The operator types at a pull-out surface in a 19-inch rack. It holds a keyboard of 416 x 160 and a mouse, and must bear 100 N from a leaning hand when fully out.

Measure y back from its front face, z from the mid-height of its slides. The two slides stand 419.6 mm apart, with M4 threads at z = 0 and y = 42, 157 and 407. A front panel 42.6 high and 3 thick, centred on z = 0, covers the front; screws come through from behind at x = −170, 0 and 170, z = −3, into a handle. The surface may be up to 440 deep and must stay behind the panel's height. The keyboard and mouse leads leave at the rear right and need holding there, since the shelf travels 390 mm.

Build rate 12 a year; dry room, bare hands on every edge.

Sheet with folded rims gives a wide flat top and stiff edges for little weight. I use 1.5 mm DC01, laser-cut, folded and powder-coated.

The top lies at z = 20 and is 427 deep, so the mouse has room behind the keyboard. Both sides fold down to z = −17 and take the slides' screws in 4.5 mm holes. The front folds down as well, and carries panel and handle on three holes. All of it stays within the panel's height.

If the front rim alone took 100 N at mid-width, the moment would be 100 × 0.42 / 4 = 10.5 N m. On 1.5 x 37 mm that gives 31 MPa.

Two slots near the rear right corner leave a 6 mm bridge for a cable tie, so the leads pull on the shelf and not on the keyboard. The cut rims are chamfered 0.3 mm before coating.

The model, in CadQuery:

```python
"""Keyboard shelf. y runs to the rear from a plane 387 behind the front face; z = 0 is the mid-height of the slides."""

import cadquery as cq

CLEAR = {3: 3.4, 4: 4.5, 5: 5.5, 6: 6.6, 8: 9}
SHEET = 1.5
EDGE_BREAK = 0.3  # of cut edges that a hand meets; dressed at the bench, before the coat
RACK_X = 1236.5
PANEL_T = 3
BAY_W = 451
SLIDE_T = 12.7
BEARER_T = 3
SHELF_TRAVEL = 390
SHELF_W, SHELF_TOP, SHELF_BACK = BAY_W - 2 * (BEARER_T + SLIDE_T), 20, 40
SHELF_FRONT = PANEL_T - SHELF_TRAVEL
SHELF_HOLES = (-345, -230, 20)
PULL_HOLES = [(x, -3) for x in (-170, 0, 170)]
TIE_SLOT = (9, 4)
TIE_BRIDGE = 6


def folded_shelf():
    x, z, start = SHELF_W / 2, SHELF_TOP, SHELF_FRONT + 3 * SHEET
    # top with its two sides, with bends of one thickness inside
    top = (
        cq.Workplane("XZ", origin=(0, SHELF_BACK, 0))
        .polyline([
            (-x, -17), (-x, z), (x, z), (x, -17),
            (x - SHEET, -17), (x - SHEET, z - SHEET), (-x + SHEET, z - SHEET), (-x + SHEET, -17),
        ])
        .close()
        .extrude(SHELF_BACK - start)
    )
    top = top.edges("|Y").edges(">>Z[-2]").fillet(SHEET)
    top = top.edges("|Y").edges(">Z").fillet(2 * SHEET)

    # front flange
    front = (
        cq.Workplane("YZ")
        .polyline([
            (SHELF_FRONT, -17), (SHELF_FRONT, z), (start + 10, z),
            (start + 10, z - SHEET), (SHELF_FRONT + SHEET, z - SHEET), (SHELF_FRONT + SHEET, -17),
        ])
        .close()
        .extrude(SHELF_W / 2 - 3 * SHEET, both=True)
    )
    front = front.edges("|X").edges(">>Z[-2]").edges("<Y").fillet(SHEET)
    front = front.edges("|X").edges(">Z").edges("<Y").fillet(2 * SHEET)

    slide_holes = (
        cq.Workplane("YZ")
        .pushPoints([(y, 0) for y in SHELF_HOLES])
        .circle(CLEAR[4] / 2)
        .extrude(SHELF_W / 2, both=True)
    )
    pull_holes = (
        cq.Workplane("XZ", origin=(0, SHELF_FRONT, 0))
        .pushPoints(PULL_HOLES)
        .circle(CLEAR[4] / 2)
        .extrude(-6)
    )
    # a bridge between two slots at the tie point
    tie_slots = (
        cq.Workplane("XY", origin=(1400 - RACK_X, SHELF_BACK - 25, SHELF_TOP))
        .rarray(TIE_BRIDGE + TIE_SLOT[1], 1, 2, 1)
        .slot2D(*TIE_SLOT, 90)
        .extrude(-SHEET)
    )
    return top.union(front).cut(slide_holes).cut(pull_holes).cut(tie_slots)


blank = folded_shelf()

# break the long edges of the cut faces, but not the short ones where two cut faces meet
cuts = blank.faces("%PLANE").filter(lambda face: 2 * face.Area() / face.outerWire().Length() < SHEET)
rims = [edge for face in cuts.vals() for edge in face.Edges()]
edges = [edge for edge in rims if sum(edge.isSame(other) for other in rims) == 1]

result = blank.newObject(edges).chamfer(EDGE_BREAK)
```
